- Gives a servo motor's rotor metal that can be drilled away for balancing, one ring at each end. 10,000 a year.
- Seat: steel shaft, 34.08 mm diameter and 4.5 mm long, ending at the face of a 44 mm core.
- Magnets: on that core, radius 22 to 25.5 mm, ending flush with its face. The ring must not short-circuit their field.
- Surroundings: the rotor is pushed through a 53 mm bore, and turns in it at 3000 rpm.
- Warms by 100 K in service, and must neither slip nor shift, or the balance is lost.

Steel beside the magnets would draw off their field, so the ring is aluminium, 6061-T6. It's a plain ring, turned from tube.

Grip is the question, since aluminium grows away from steel when warm. I bore it to 34.00 mm for 0.08 mm of interference. Over 100 K the difference in growth is about 34 × 0.0000115 × 100 = 0.04 mm, so half the grip remains. Cold, the hoop stress stays below 70,000 × 0.08 / 34 = 165 MPa, which this temper bears.

The outside is 50 mm. That covers most of the magnets' end faces, stays inside their own 51 mm, and clears the bore by 1.5 mm all round. There is 8 mm of radial width to drill into.

At 4 mm thick it fits its seat with half a millimetre to spare. Chamfers of 0.5 mm at both ends of the bore let it start on the shaft either way round.

The model, in OpenSCAD:

```openscad
// Balance ring.

$fn = 192;

BALANCE_T = 4;
BALANCE_D = 50;
BALANCE_BORE = 34;

// Chamfered inside and out: (radius, z).
function balance_corners() =
    let (bore = BALANCE_BORE / 2, rim = BALANCE_D / 2, length = BALANCE_T)
    [
        [bore + 0.5, 0],
        [rim - 0.3, 0],
        [rim, 0.3],
        [rim, length - 0.3],
        [rim - 0.3, length],
        [bore + 0.5, length],
        [bore, length - 0.5],
        [bore, 0.5]
    ];

profile = balance_corners();

rotate_extrude()
    polygon(profile);
```
